Cover for the hub of a large spraying drone. It keeps rain and spray off the electronics.

- Datum: hub centre, z up from the cover's lower edge.
- Below: the hub's lower plate, top at z -0.5. It is sixteen-sided, 331 mm from the centre at the arms and 322 between them.
- Eight round arm roots, 64 mm across, leave at z 35.5, at 22.5 degrees and every 45 from there.
- An upper plate, also sixteen-sided, reaches 318 mm from the centre at the arms and 310 between them, at z 71.5 to 74.
- Electronics fill 220 x 380 mm up to z 113.
- Four M4 posts end at z 109, at x ±222, y ±92.
- Two whip aerials with M6 studs stand upright at x ±255, y 0.
- Sun, rain, pesticide, rotor wash, daily hosing.
- 150 a year.

At 150 a year a shell some 660 mm across suits thermoforming, which needs only one-sided tooling. I choose ASA because it stands sunlight, takes its colour in the sheet and lets radio through.

The wall is 2 mm. The sides lean in 3 degrees so that the shell leaves the mould, and still clear the upper plate by at least 5 mm. Outward edges are rounded to 6 mm, so the sheet doesn't thin at sharp corners. The valleys at the foot of the hump and the ribs need 3 mm, since sharp ones would start cracks in the formed sheet. They get it from the mould: I choose a male one, which shapes the sheet's inside, finished with a ball-nosed cutter no smaller than 10 mm. That leaves 5 mm in each valley, and so 3 mm on the outside of the 2 mm sheet. The program therefore leaves the valleys sharp. Sloping facets and four short raised ribs, two at each end, stiffen the thin skin, and the hump rises to 168 mm, well over the electronics.

Level areas at z 111 rest on the four posts and carry the aerials. Eight arches, 66 mm wide and 69 high, are routed from the lower edge, so the cover drops over the arm roots with 1 mm at each side and 1.5 above. Their tops are half round, with a radius of 33 mm: square ones would stand 15 mm off the round roots at the upper corners and let spray and hose water in, and the sharp corners would start cracks.

The lower corners must stay open for the cover to drop on, and stand 16 mm off the roots. So I ask the hub's designer for closed-cell foam at each root, 12 mm long and flush with the lower plate's edge. A saddle 68 mm wide, from the plate to the root's middle, fills the lower corners. A strip 2 mm thick over the root's upper half closes the slit there, where the arch squeezes it to between 1 and 1.5 mm.

The part in FreeCAD (millimetres):

```python
"""Canopy."""

import math

import FreeCAD as App
import Part
from FreeCAD import Vector


def polar(r, angle):
    return r * math.cos(math.radians(angle)), r * math.sin(math.radians(angle))


def four(x, y):
    return [(x, y), (-x, y), (-x, -y), (x, -y)]


CLEAR = {3: 3.4, 4: 4.5, 5: 5.5, 6: 6.6}  # ISO 273 clearance holes
SIDES = (1, -1)
ARMS = 8
ARM_ANGLES = [360 / ARMS * (k + 0.5) for k in range(ARMS)]
HUB_R, ARM_FACET = 330, 84
CANOPY_WALL = 2
CANOPY_DRAFT = 3
CANOPY_ROUND = 6  # on outward edges; the mould's ball-nosed cutter rounds the valleys
CANOPY_EAVES, CANOPY_WING, CANOPY_TOP = 94, 111, 168
CANOPY_HUMP = [(0, 224, 36), (45, 318, 40), (67.5, 326, 36), (90, 318, 36)]  # bearing, distance at the eaves, slope
CANOPY_RIB_Y, CANOPY_SCREWS, AERIAL_X = 48, four(222, 92), 255
ARCH_W, ARCH_H = 66, 69


def holes(places, way, d, depth):
    return [Part.makeCylinder(d / 2, depth, place, way) for place in places]


def level(points, z):
    return [Vector(x, y, z) for x, y in points]


def block(xs, ys, zs):
    return Part.makeBox(xs[1] - xs[0], ys[1] - ys[0], zs[1] - zs[0], Vector(xs[0], ys[0], zs[0]))


def about(width):
    return -width / 2, width / 2


def facet(bearing, distance, z, slope, inset):
    """All that lies beyond a plane that looks outward along the bearing; slope 0 looks up, 90 is upright, 180 looks down."""
    up, out = polar(1, slope)
    normal = Vector(*polar(out, bearing), up)
    size = 10 * HUB_R
    beyond = block(about(size), about(size), (0, size))
    beyond.Placement = App.Placement(Vector(*polar(distance, bearing), z) - normal * inset, App.Rotation(Z, normal))
    return beyond


Z = Vector(0, 0, 1)


def canopy_body(inset):
    """The faceted shell's outside, or with inset its inside: a deck, a hump and two ribs that run through the hump, each with rounded edges."""
    between = polar(HUB_R, 180 / ARMS)[0] + polar(ARM_FACET / 2, 180 / ARMS)[1]
    walls = [(180 / ARMS * k, HUB_R if k % 2 else between) for k in range(2 * ARMS)]
    deck = [(bearing, distance, CANOPY_EAVES - 5, 21) for bearing, distance in walls]
    hump = [(turned, distance, CANOPY_EAVES, slope) for bearing, distance, slope in CANOPY_HUMP for turned in sorted({bearing % 360, 180 - bearing, 180 + bearing, -bearing % 360})]
    ribs = [[(90, 12 + y, CANOPY_WING, 55), (270, 12 - y, CANOPY_WING, 55), (0, 292, CANOPY_WING, 30), (180, 292, CANOPY_WING, 30)] for y in about(2 * CANOPY_RIB_Y)]
    parts = []
    for slopes, bottom, top, back in ((deck, -1, CANOPY_WING, 0), (hump, CANOPY_EAVES - 20, CANOPY_TOP, 1), *((rib, CANOPY_EAVES - 20, CANOPY_WING + 6, 1) for rib in ribs)):
        core = block(about(3 * HUB_R), about(3 * HUB_R), (bottom, top - CANOPY_ROUND))
        for bearing, distance, z, slope in (*slopes, *((bearing, distance - back, 0, 90 - CANOPY_DRAFT) for bearing, distance in walls)):
            core = core.cut(facet(bearing, distance, z, slope, CANOPY_ROUND))
        rounded = core.Solids[0].makeOffsetShape(CANOPY_ROUND - inset, 1e-4, inter=True, join=0)
        parts.append(Part.makeSolid(rounded.Shells[0]))
    body = parts[0].fuse(parts[1:]).removeSplitter()
    return body.cut(block(about(3 * HUB_R), about(3 * HUB_R), (-20, 0)))


canopy = canopy_body(0).cut(canopy_body(CANOPY_WALL))

# round-topped like the arm root
foot, spring, half = -1, ARCH_H - ARCH_W / 2, ARCH_W / 2
x = HUB_R - 15
left, right = Vector(x, -half, spring), Vector(x, half, spring)
arch = Part.Wire([
    Part.Arc(left, Vector(x, 0, ARCH_H), right).toShape(),
    Part.LineSegment(right, Vector(x, half, foot)).toShape(),
    Part.LineSegment(Vector(x, half, foot), Vector(x, -half, foot)).toShape(),
    Part.LineSegment(Vector(x, -half, foot), left).toShape(),
])
opening = Part.Face(arch).extrude(Vector(30, 0, 0))
canopy = canopy.cut([opening.rotated(Vector(0, 0, 0), Z, angle) for angle in ARM_ANGLES])

canopy = canopy.cut(
    holes(level(CANOPY_SCREWS, CANOPY_WING), -Z, CLEAR[4], CANOPY_WALL)
    + holes([Vector(s * AERIAL_X, 0, CANOPY_WING) for s in SIDES], -Z, CLEAR[6], CANOPY_WALL)
)

result = canopy
Part.show(result)
```
